This part joins a robot's forearm to the torque sensor of its roll axis. Datum: the sensor's face, z = 0, forearm toward +z.

Sensor: a 23.9 mm pilot 2.5 mm high; nine M6 threads on a 44 mm circle, one at 180°; two 4 mm dowels standing 6 mm proud at radius 20, at 40° and 160°. The screws are M6 x 20, class 12.9, 15 kN each, with no room for washers. Gauge leads rise at radius 36, 75°. Cables need a 13 mm way through the centre.

Forearm: an 82 mm bore, and an end face at z = 5 that reaches out to 94 mm. A 3 mm pin at radius 43.5, 0°, clocks it. Two half rings pull it down by wedging under a cone that slopes 20° to the sensor's face, 94 mm across at z = 1.5 and narrowing toward the sensor.

Four M3 standoffs stand on top: two at radius 27, ±118°, and two at (20.1, ±18). Loads: 107 N m of torque, 200 N m of tilt.

The screw heads settle the material. Each presses 15 kN onto 44 mm², or 340 MPa. That is beyond the 275 MPa yield of 6061-T6, but within the roughly 500 MPa of 7075-T6. The hub is turned from 7075 bar and then drilled.

It is a plain disc 12 mm thick, which leaves the M6 x 20 screws 8 mm of thread in the sensor. Their friction alone holds 9 × 15 kN × 0.15 × 22 mm = 445 N m, against 107.

The lower 5 mm is a 94 mm flange with the clamp's cone turned under its edge. Above it, an 81.9 mm spigot 7 mm high centres the forearm, with a chamfer to lead the bore on. A 24 mm recess, 3 mm deep, fits over the sensor's pilot.

The two dowel holes are reamed 4.02 mm and 6.3 mm deep from below. They are blind, so the dowels can't work upward. A 6 mm hole lets the gauge leads through.

The model, in CadQuery:

```python
"""Forearm hub. A thick disc on the sensor: its outside centres the forearm, and its flange takes the clamp.

Here z counts from the middle of the housing that carries the motor, so the sensor's face lies at z = 143.
"""

import math
import cadquery as cq

CLEAR = {2.5: 2.7, 3: 3.4, 4: 4.5, 5: 5.5, 6: 6.6, 8: 9, 12: 14}
CAST_SLIP = 0.1
REAM_STOCK, REAM_RUN_OUT = 0.2, 1.5
DOWEL_PLAY = 0.02
LEAD = 0.5  # lead-in chamfer
PILOT_DEPTH = 3
GAUGE_HOLE = 6
GAUGE_TAB = (4, 9)
GAUGE_TURN = 75
POST_TURN = 118
BOARD_PITCH = 36
PIN_D = 3

# the roll drive
m = 4
flange = 8
out_z = 34
shaft_bore = 15
post_r = 27  # circle of the standoffs
sensor_t = 10
hub_d = 54
window_w = 6
link_pcd = 44
link_m = 6
link_n = 9
link_web = 12
dowel = (4, 12, 20, 6)  # between sensor and link: diameter, length, radius of its place, depth in the sensor
seat = 85  # of the drive

tube_od = shaft_bore - 1
spigot_d = tube_od + 10
cable_hole = tube_od - 1
rim_r = hub_d / 2 + 1 + window_w
hub_face = out_z + sensor_t + m + 2
board_x = math.sqrt(post_r**2 - (BOARD_PITCH / 2) ** 2)

ROOT_BORE = 82
ROOT_START = 148
RIB_D = 94
ROOT_PIN_R = 43.5
HUB_START, HUB_FLANK_Z, FLANK_ANGLE = seat + flange + hub_face, 144.5, 20


def polar(radius, angle):
    return radius * math.cos(math.radians(angle)), radius * math.sin(math.radians(angle))


post_spots = [polar(post_r, side * POST_TURN) for side in (1, -1)]
board_spots = [(board_x, side * BOARD_PITCH / 2) for side in (1, -1)]

# On the sensor's rim, between two screws and midway between two spokes.
gauge_spot = polar(rim_r + GAUGE_TAB[0] / 2, GAUGE_TURN)

# Between the screws, and not opposite each other, so that a link fits one way only.
dowel_spots = [polar(dowel[2], 180 - 360 * (gap - 0.5) / link_n) for gap in (1, link_n // 2)]
dowel_d = dowel[0] + DOWEL_PLAY
dowel_hole = dowel[1] - dowel[3] + 0.3

r, front = (ROOT_BORE - CAST_SLIP) / 2, HUB_START + link_web
toe = RIB_D / 2 - (HUB_FLANK_Z - HUB_START) / math.tan(math.radians(FLANK_ANGLE))

# The turned disc, with the cone on which the clamp wedges, the sensor's pilot and the cable hole
hub = (
    cq.Workplane("XZ")
    .moveTo(spigot_d / 2 + LEAD, HUB_START)
    .lineTo(toe, HUB_START)
    .lineTo(RIB_D / 2, HUB_FLANK_Z)
    .lineTo(RIB_D / 2, ROOT_START - 0.3)
    .lineTo(RIB_D / 2 - 0.3, ROOT_START)
    .lineTo(r + 0.4, ROOT_START)
    .tangentArcPoint((-0.4, 0.4))
    .lineTo(r, front - 1)
    .lineTo(r - 1, front)
    .lineTo(cable_hole / 2 + LEAD, front)
    .lineTo(cable_hole / 2, front - LEAD)
    .lineTo(cable_hole / 2, HUB_START + PILOT_DEPTH)
    .lineTo(spigot_d / 2, HUB_START + PILOT_DEPTH)
    .lineTo(spigot_d / 2, HUB_START + LEAD)
    .close()
    .revolve(360, (0, 0, 0), (0, 1, 0))
)

# Through holes: link screws, gauge, standoffs and root pin
hub = (
    hub.copyWorkplane(cq.Workplane("XY", origin=(0, 0, front)))
    .polarArray(link_pcd / 2, 180, 360, link_n)
    .hole(CLEAR[link_m])
    .pushPoints([gauge_spot])
    .hole(GAUGE_HOLE)
    .pushPoints(post_spots + board_spots)
    .hole(3)
    .pushPoints([(ROOT_PIN_R, 0)])
    .hole(PIN_D)
)

# Blind H7 holes, with the drill's run-out under them; blind, since no ring shuts the dowels in
hub = (
    hub.copyWorkplane(cq.Workplane("XY", origin=(0, 0, HUB_START)))
    .pushPoints(dowel_spots)
    .circle(round(dowel_d - REAM_STOCK, 1) / 2)
    .cutBlind(dowel_hole + REAM_RUN_OUT)
    .pushPoints(dowel_spots)
    .circle(dowel_d / 2)
    .cutBlind(dowel_hole)
)

result = hub
```
